The lid of a sewer crawler's hull keeps out 1 bar of water and carries the camera lift; 200 a year. In mm, x forward of the middle axle and y off the centre line, the hull's top is 106 wide from x -186 to 162, with a tub open from -172 to 110 by ±37, an O-ring 5.5 outside it and a 72 wide slot from 120 forward. It takes a lift housing (M4 at -126 and -66, ±29.5; 4 mm dowels at -96, ±29.5), its angle sensor (M3 at -85, 17.5; 9 mm lead way at -70, 15), a worm bearing 24 across at -116.6 with M4 at ±19.5, a cable tower (M4 at -26, ±11.5; 15 mm way), lift brackets (M4 at -33 and -7, ±36), bail blocks (M4 at 30 and 62, ±48) and an M8 x 1 valve at 88, thread 7 long.

The lid must stay flat on its O-ring and locate the lift. I mill it from 6061-T6 plate, sealing face first.

- **Thickness:** 5 mm. Across the 85 mm between the seal's long sides, 1 bar gives 0.75 × 0.1 × 85² / 5² = 22 MPa. Even three times that beside a hole is far below the 276 MPa yield.
- **Valve:** 5 mm is too thin for its 7 mm thread, so a pad 3 mm high makes 8 mm there.
- **Brackets:** their screws pass from the dry side to the wet one. They are countersunk from below, and each hole has a recess on top, 9 mm wide and 1.15 deep, for a small O-ring.
- **Worm bearing:** its bore has a lead-in underneath, so that the worm can enter from below.
- **Edge:** twelve 4.5 mm holes take the lid's own screws into the hull, and the front is cut out to follow the slot.

The model, in CadQuery:

```python
"""Deck."""

import math
import cadquery as cq

SIDES = (1, -1)  # left, right
CLEARANCE = {2: 2.4, 2.5: 2.9, 3: 3.4, 4: 4.5, 5: 5.5, 6: 6.6}  # ISO 273 medium
SUNK_HEAD = 2.24  # ISO 10642: head over thread diameter
B6901 = (12, 24, 6)
GROOVE = {2: (2.6, 1.55), 1.5: (2, 1.15), 1: (1.3, 0.8)}  # O-ring cord: groove width, depth
BUSH_FLANGE = 1
PORT = 8
LEAD_IN = 0.4
EASY = 0.01  # H7 or g6: each bearing is tight on one ring only, and slides on the other
DOWEL_PLAY = 0.02  # on the hole of the piece that is lifted off a dowel
HULL_Y = 53
HULL_REAR = -186
REAR_CORNER = 4
RECESS_X, RECESS_Y, CORNER_R = 120, 36, 8.5  # the carrier nests between the two horns
DECK_T = 5
DECK_FRONT = 156
DECK_SCREW_Y = 48
DECK_SCREWS = [(x, s * y) for x, y in ((-179, 45), (-112, DECK_SCREW_Y), (-64, DECK_SCREW_Y), (-10, DECK_SCREW_Y), (112, DECK_SCREW_Y), (146, 45)) for s in SIDES]
PAD_X, PAD_L, PAD_W, PAD_H, VALVE_X = 72, 56, 28, 3, 88
MODULE = 1.5
UPPER_PIVOT = (-85, 146)
LOWER_PIVOT = (-45, 127)
ARM_Y = 43
BRACKET_T = 12
BRACKET_SCREWS = (12, 38)
BRACKET_Y = ARM_Y - BUSH_FLANGE - BRACKET_T / 2
BRACKET_SEAL_R = 3.75
BRACKET_FEET = [(LOWER_PIVOT[0] + x, s * BRACKET_Y) for s in SIDES for x in BRACKET_SCREWS]
BOX_SCREWS = [(x, s * 29.5) for x in (-41, 19) for s in SIDES]
BOX_DOWEL = (4, 10)
BOX_DOWELS = [(-11, s * 29.5) for s in SIDES]
WORM_D = 18
WORM_WHEEL_TEETH = 30
WORM_ANGLE = math.degrees(math.asin(MODULE / WORM_D))  # under 5 degrees: it holds the lift by itself
WORM_LEAD = math.pi * MODULE / math.cos(math.radians(WORM_ANGLE))
WORM_X = UPPER_PIVOT[0] - WORM_D / 2 - WORM_WHEEL_TEETH * WORM_LEAD / (2 * math.pi)
LIFT_PLATE_SCREW_Y = 19.5
POT_Y = 17.5
POT_WIRE = (-70, 15)
GROMMET_D = 9
TOWER_X = -26
TOWER_BORE = 15
TOWER_SCREW_Y = 11.5
BAIL_PIVOT = (46, 125)
BLOCK_SCREW_X = 16
BLOCK_SCREWS = [(BAIL_PIVOT[0] + k * BLOCK_SCREW_X, s * DECK_SCREW_Y) for s in SIDES for k in SIDES]

recess = (
    cq.Workplane("XY")
    .box(DECK_FRONT - RECESS_X, 2 * RECESS_Y, DECK_T, centered=(False, True, False))
    .edges("|Z and <X")
    .fillet(CORNER_R)
    .translate((RECESS_X, 0, 0))
)

pad = (
    cq.Workplane("XY", origin=(PAD_X, 0, DECK_T))
    .box(PAD_L, PAD_W, PAD_H, centered=(True, True, False))
    .edges("|Z")
    .fillet(4)
)

deck = (
    cq.Workplane("XY")
    .box(DECK_FRONT - HULL_REAR, 2 * HULL_Y, DECK_T, centered=(False, True, False))
    .edges("|Z")
    .chamfer(REAR_CORNER)
    .translate((HULL_REAR, 0, 0))
    .cut(recess)
)

# Holes from the top
m4 = DECK_SCREWS + BLOCK_SCREWS + [(UPPER_PIVOT[0] + x, y) for x, y in BOX_SCREWS]
deck = (
    deck.faces(">Z")
    .workplane(origin=(0, 0, 0))
    .pushPoints(m4 + [(TOWER_X, s * TOWER_SCREW_Y) for s in SIDES])
    .hole(CLEARANCE[4])
    .pushPoints([(WORM_X, s * LIFT_PLATE_SCREW_Y) for s in SIDES])
    .hole(4)
    .pushPoints(BRACKET_FEET)
    .circle(BRACKET_SEAL_R + 1.5 / 2)
    .cutBlind(-GROOVE[1.5][1])
    .pushPoints([(UPPER_PIVOT[0], POT_Y)])
    .hole(CLEARANCE[3])
    .pushPoints([(UPPER_PIVOT[0] + x, y) for x, y in BOX_DOWELS])
    .hole(BOX_DOWEL[0] + DOWEL_PLAY)
    .pushPoints([POT_WIRE])
    .hole(GROMMET_D)
)

# Countersinks and bores with a lead-in, from below
worm_seat = B6901[1] + EASY
deck = (
    deck.faces("<Z")
    .workplane(origin=(0, 0, 0))
    .pushPoints(BRACKET_FEET)
    .cskHole(CLEARANCE[4], SUNK_HEAD * 4, 90)
    .pushPoints([(WORM_X, 0)])
    .cskHole(worm_seat, worm_seat + 2 * LEAD_IN, 90)
    .pushPoints([(TOWER_X, 0)])
    .cskHole(TOWER_BORE, TOWER_BORE + 2 * LEAD_IN, 90)
)

# Pad with the valve port
deck = (
    deck.union(pad)
    .faces(">Z")
    .workplane(origin=(0, 0, 0))
    .pushPoints([(VALVE_X, 0)])
    .hole(PORT)
)

result = deck
```
